A round camera housing, 66 mm across, is open on its left side. It needs a removable cover, which also has to carry a balance weight for the motor on the other side.

All sizes are from the housing's centre:
- The opening lies in a flat plane 18 mm to the left. The housing's wall there belongs to a sphere of 66 mm outside and 62.4 mm inside.
- Three screw posts end in that plane, 24.5 mm from the left-right axis, at 0, 125 and 235 degrees from the rear. They take 2.2 × 6.5 mm thread-forming screws with 4.2 mm heads, and need 5 mm of thread.
- The weight is brass, 81 g, on the same axis. Its 20 mm flat face points outward and sits 29.2 mm out. It widens to 38 mm over 5.2 mm and is 10.5 mm long.
- A 3 g landing puts 2.4 N on the weight.
- The outside should carry on the sphere. Rain and dust are normal.
- Yearly need: 200.

The cover carries on the housing's sphere from the joint outward, with the same 1.8 mm wall. It is a thin open shell needed 200 times a year, so it is sintered in PA12, and the powder falls out of the open side.

At 31 mm from the centre the sphere is cut flat, inside and out. The inner flat, 29.2 mm out, gives the weight's 20 mm face a seat for adhesive, and the wall behind it stays 1.8 mm. The bond carries only 2.4 N on 314 mm².

Each screw has a solid column 7.2 mm across, merged into the shell. It clears the 38 mm weight by 1.9 mm. The screw passes a 2.4 mm hole, and its head sits in a 4.5 mm pocket that leaves 1.5 mm of plastic under it. The 6.5 mm screw then has its 5 mm in the post. On the side away from the axis, the 1.8 mm high head stands up to 0.6 mm out of the sphere, so the outside as drawn does not carry on the sphere there. To sink the heads, the housing's posts and the cover's columns must both move 1 mm inward, to 23.5 mm from the axis; the columns then still clear the weight by 0.9 mm. The screws enter from outside, so the cover comes off without disturbing the camera.

Two flat sintered faces alone would not keep out rain and dust, and the screw holes open into them. So the joint is sealed: before the cover is screwed on, a 1 mm bead of neutral-cure silicone goes round the rim, which is 2.2 mm wide, and round each screw hole. It gives off no acid that could harm the camera's electronics. To take the cover off, the screws come out and a thin blade parts the silicone; the old bead is then cleaned off and a new one laid.

The model, in FreeCAD:

```python
"""Ball cap."""

import FreeCAD as App
import Part
from FreeCAD import Vector

BALL_D = 66
BALL_WALL = 1.8
BALL_SPLIT = 18  # the joint; a bead of silicone seals it and the screw holes
BALL_FLAT = 31
BALL_SCREW_R, BALL_SCREW_ANGLES, BALL_GRIP = 24.5, (0, 125, 235), 1.5


def ball_posts(radius, x):
    """Cylinders along +x from x, one at each screw, with their seams facing outwards."""
    post = Part.makeCylinder(radius, BALL_D, Vector(x, 0, BALL_SCREW_R), Vector(1, 0, 0))
    return [post.rotated(Vector(0, 0, 0), Vector(1, 0, 0), a - 90) for a in BALL_SCREW_ANGLES]


def ball_slice(radius, x1, x2):
    """The part of a ball between two planes across x."""
    ball = Part.makeSphere(radius, Vector(0, 0, 0), Vector(1, 0, 0))
    return ball.common(Part.makeBox(x2 - x1, BALL_D, BALL_D, Vector(x1, -BALL_D / 2, -BALL_D / 2)))


room = ball_slice(BALL_D / 2 - BALL_WALL, 0, BALL_FLAT - BALL_WALL)
room = room.cut(ball_posts(3.6, 0))

cap = ball_slice(BALL_D / 2, BALL_SPLIT, BALL_FLAT)
cap = cap.cut(room)
cap = cap.cut(ball_posts(1.2, 0))
cap = cap.cut(ball_posts(2.25, BALL_SPLIT + BALL_GRIP))

result = cap
Part.show(result)
```
